Heights are from the BT40 holder's end face, plus toward the spindle.

- Job: lets the spindle's gripper pull the holder into its taper, and passes coolant.
- Holder: counterbore 17 H7 down to -9 mm, mouth chamfered to 18; full M16 x 2 thread from -12 to -28. Threaded end at -25, flange 23 across.
- Gripper: neck 10, head 15 (both 0/-0.1); 45° pulling face with its top at +28; end at +35. Fingers stay above +12.
- Coolant tube: seals on the flat end between 6 and 9 mm diameter; 70 bar, 20 l/min, 10 bar loss at most.
- O-ring 14 x 1.5: seals in the counterbore, squeezed 15 to 25%.
- Tightening: 19 mm open-ended spanner, 50 Nm.
- Pull: 12 kN, 100,000 times; 30 kN without yield.
- Surroundings: coolant and oil, 12,000 rpm.
- Smallest round-nosed insert for a shoulder corner: 1 mm radius.
- 5,000 a year.

The pulling face must be hard and the neck tough, so I turn the stud from 16MnCr5 and case-harden it, with bore and thread stopped off.

A 4 mm bore costs about 6 bar; 3 mm would cost about 20. The 4 mm bore leaves 65 mm² of neck, which sees 460 MPa at 30 kN. Radii of 3 mm at the flange and 1 mm under the head ease fatigue.

The 30° entry cone leaves a 10.3 mm flat end for the coolant tube. Two opposite flats, 19 mm across, keep balance and stop 2 mm short of the seat, which stays a full ring.

The O-ring sits in the pilot on a 14.6 mm floor, squeezed 18%. Pilot and seat are both ground, so a slanted groove of 1 mm radius relieves their corner; it leaves only 1.1 mm of land behind the ring. A 13 mm relief lets the threading tool run out. Its 120 mm² is nearly twice the neck's section.

CAD program (build123d, mm):

```python
"""Stud. Axis along z, the flange's seat at z = 0, the head toward +z."""

from math import radians, tan
from build123d import *

THREAD_D = 16
THREAD_L = 11.5
SHANK_L = 25
TIP_CHAMFER = 1.6
RELIEF_D, RELIEF_R = 13, 1
RAMP_ANGLE = 30  # slope into the relief
PILOT_PLAY = 0.01  # to the middle of h7
PILOT_D, PILOT_L, LEAD_IN = 17 - PILOT_PLAY, 7.8, 0.6
UNDERCUT_R = 1
UNDERCUT_DEPTH, RECESS_DEPTH = 0.8, 0.1  # under the pilot; under the seat, as deep as DIN 509 F
RECESS_ANGLE = 15  # run-out onto the seat
GROOVE_Z, GROOVE_W, GROOVE_BREAK = -4.1, 2, 0.1
GROOVE_D, GROOVE_R = 14.6, 0.3  # floor and its corners
FLANGE_D, FLANGE_H = 23, 6
SEAT_CHAMFER, BACK_CHAMFER = 0.3, 1
ACROSS_FLATS, FLAT_H = 19, 4  # the second flat lies opposite the first
GRIPPER_PLAY = 0.05  # to the middle of 0/-0.1
NECK_D, HEAD_D = 10 - GRIPPER_PLAY, 15 - GRIPPER_PLAY
PULL_Z, BAND_Z, END_Z = 28, 31, 35
PULL_ANGLE, ENTRY_ANGLE = 45, 30
UNDERHEAD_R, HEAD_EDGE_R = 1, 0.5
NECK_R = 3  # blend into the flange
BORE_D, CENTRE_D, CENTRE_ANGLE = 4, 4.9, 60  # the mouth in the head is the same
THREAD_Z = THREAD_L - SHANK_L
RELIEF_Z = THREAD_Z + (THREAD_D - RELIEF_D) / 2 / tan(radians(RAMP_ANGLE))
UNDERCUT_D = PILOT_D - 2 * UNDERCUT_DEPTH
UNDERCUT_Z = RECESS_DEPTH - UNDERCUT_R
NECK_Z = PULL_Z - (HEAD_D - NECK_D) / 2 / tan(radians(PULL_ANGLE))
END_D = HEAD_D - 2 * (END_Z - BAND_Z) * tan(radians(ENTRY_ANGLE))


def rim(part, d, z):
    """The circular edge of diameter d at height z."""
    circles = part.edges().filter_by(GeomType.CIRCLE)
    return circles.filter_by(lambda e: abs(2 * e.radius - d) + abs(e.arc_center.Z - z) < 1e-3)


with BuildPart() as stud:
    # Thread, relief, pilot, flange, neck and head
    with BuildSketch(Plane.XZ):
        Polygon(
            (0, -SHANK_L), (THREAD_D / 2, -SHANK_L), (THREAD_D / 2, THREAD_Z),
            (RELIEF_D / 2, RELIEF_Z), (RELIEF_D / 2, -PILOT_L),
            (PILOT_D / 2, -PILOT_L), (PILOT_D / 2, 0),
            (FLANGE_D / 2, 0), (FLANGE_D / 2, FLANGE_H),
            (NECK_D / 2, FLANGE_H), (NECK_D / 2, NECK_Z),
            (HEAD_D / 2, PULL_Z), (HEAD_D / 2, BAND_Z), (END_D / 2, END_Z), (0, END_Z),
            align=None)
    revolve(axis=Axis.Z)

    # Grinding undercut between pilot and seat
    with BuildSketch(Plane.XZ):
        with Locations((UNDERCUT_D / 2 + UNDERCUT_R, UNDERCUT_Z)):
            with PolarLocations(UNDERCUT_R, 1, -RECESS_ANGLE):
                SlotCenterToCenter(2 * UNDERCUT_R, 2 * UNDERCUT_R)
    revolve(axis=Axis.Z, mode=Mode.SUBTRACT)

    # Seal groove
    with BuildSketch(Plane.XY.offset(GROOVE_Z)):
        Circle(FLANGE_D / 2)
        Circle(GROOVE_D / 2, mode=Mode.SUBTRACT)
    extrude(amount=GROOVE_W / 2, both=True, mode=Mode.SUBTRACT)
    for side in (-1, 1):
        wall_z = GROOVE_Z + side * GROOVE_W / 2
        chamfer(rim(stud, PILOT_D, wall_z), GROOVE_BREAK)
        fillet(rim(stud, GROOVE_D, wall_z), GROOVE_R)

    # Radii at the loaded shoulders
    fillet(rim(stud, RELIEF_D, RELIEF_Z) + rim(stud, RELIEF_D, -PILOT_L), RELIEF_R)
    fillet(rim(stud, NECK_D, FLANGE_H), NECK_R)
    fillet(rim(stud, NECK_D, NECK_Z), UNDERHEAD_R)

    # Outer edges
    fillet(rim(stud, HEAD_D, PULL_Z) + rim(stud, HEAD_D, BAND_Z), HEAD_EDGE_R)
    chamfer(rim(stud, THREAD_D, -SHANK_L), TIP_CHAMFER)
    chamfer(rim(stud, PILOT_D, -PILOT_L), LEAD_IN)
    chamfer(rim(stud, FLANGE_D, 0), SEAT_CHAMFER)
    chamfer(rim(stud, FLANGE_D, FLANGE_H), BACK_CHAMFER)

    # Spanner flats, which leave the seat a full ring
    with BuildSketch(Plane.XY.offset(FLANGE_H)):
        Rectangle(FLANGE_D, FLANGE_D)
        Rectangle(ACROSS_FLATS, FLANGE_D, mode=Mode.SUBTRACT)
    extrude(amount=-FLAT_H, mode=Mode.SUBTRACT)

    # Coolant bore
    with Locations(Pos(0, 0, END_Z), Pos(0, 0, -SHANK_L) * Rot(180, 0, 0)):
        CounterSinkHole(BORE_D / 2, CENTRE_D / 2, counter_sink_angle=CENTRE_ANGLE)

result = stud.part
```
